A small robot's carriage slides on a bench and is guided by a fixed rail. This part is the rail's lower half. It lifts a toothed strip off the bench and gives the carriage's guide shoes something to hold.

Datum: right guide face x = 0, bench z = 0, y along the rail.
- The toothed strip lies on top at z = 12, from x = -13.3 (tooth tips) to +2 and y = -90 to 490.
- Bench screws of 3 mm come down through the strip at x = -4.5, y = -28.3, 97.4, 223.1, 348.7 and 480.7. Stop screws of 2.5 mm enter at y = -66.5, -51.5, 451.5 and 466.5.
- Each of two shoes bears on the right face. From the left a sprung pad with a 45 degree face pushes with 6 N, and must pull the shoe down.
- The shoes leave room to x = -9.8 up to z = 6.2, widening at 45 degrees to x = -14.1 at z = 10.5.
- Drive force along the rail: 33 N peak.
- Dry classroom. One a year.

The shoe must be pulled down and sideways by one pad, so the section is half a dovetail. The right face is plain. On the left a ledge overhangs by 4.3 mm, with a 45 degree underside from z = 6.2 to 10.5. A pad pushed level against that slope draws the shoe down and onto the right face together.

The ledge ends at x = -13.3, flush with the tooth tips, so the teeth are backed from below. Its edge is 1.5 mm high.

Beech suits a long straight strip: it is moulded to section, sawn to 580 mm and drilled in a jig. It also glues to the toothed strip and holds wood screws. The web is 9 mm wide, which leaves 2.9 mm of wood on each side of the 3.2 mm bench holes and 0.8 mm of air to the shoe. The stop screws get 1.8 mm pilot holes, so that they cut their own thread without splitting the narrow web.

The model, in CadQuery:

```python
"""Rail foot. The right guide face lies at x = 24 here, so every x is 24 more than in the brief; y and z are the same."""

from math import pi
import cadquery as cq

M3_HOLE = 3.2
TRAVEL = 400
RAIL_START, RAIL_LENGTH = -90, 580
RAIL_X = 19.5
FOOT_WIDTH = 9
FOOT_HEIGHT = 12
MODULE = 2
PINION_TEETH = 12
PINION_SHIFT = 0.35
PINION_R, TOOTH_PITCH = MODULE * PINION_TEETH / 2, pi * MODULE
RACK_LINE = PINION_R + PINION_SHIFT * MODULE
RACK_TIP = RACK_LINE - MODULE
FOOT_LEFT, FOOT_RIGHT, RAIL_END = RAIL_X - FOOT_WIDTH / 2, RAIL_X + FOOT_WIDTH / 2, RAIL_START + RAIL_LENGTH
LEDGE, LEDGE_TOP = FOOT_LEFT - RACK_TIP, FOOT_HEIGHT - 1.5  # it runs under the teeth, and its underside slopes at 45 degrees
FOOT_SECTION = [(FOOT_LEFT, 0), (FOOT_RIGHT, 0), (FOOT_RIGHT, FOOT_HEIGHT), (RACK_TIP, FOOT_HEIGHT), (RACK_TIP, LEDGE_TOP), (FOOT_LEFT, LEDGE_TOP - LEDGE)]
BENCH_HOLES = [(tooth + 0.5) * TOOTH_PITCH for tooth in (-5, 15, 35, 55, 76)]  # for 3 mm countersunk wood screws
STOP_LENGTH = 24
STOP_SCREW_Y = 7.5
STOP_PILOT = 1.8
SHOE_Y = 40
SHOE_THICK = 14
STOP_Y = (-SHOE_Y - (SHOE_THICK + STOP_LENGTH) / 2, TRAVEL + SHOE_Y + (SHOE_THICK + STOP_LENGTH) / 2)
STOP_SCREWS = [(RAIL_X, y + side * STOP_SCREW_Y) for y in STOP_Y for side in (-1, 1)]

foot = (
    cq.Workplane("XZ", origin=(0, RAIL_END, 0))
    .polyline(FOOT_SECTION)
    .close()
    .extrude(RAIL_LENGTH)
    .faces(">Z")
    .workplane(origin=(0, 0, FOOT_HEIGHT))
    .pushPoints([(RAIL_X, y) for y in BENCH_HOLES])
    .hole(M3_HOLE)
    .faces(">Z")
    .workplane(origin=(0, 0, FOOT_HEIGHT))
    .pushPoints(STOP_SCREWS)
    .hole(STOP_PILOT)
)

result = foot
```
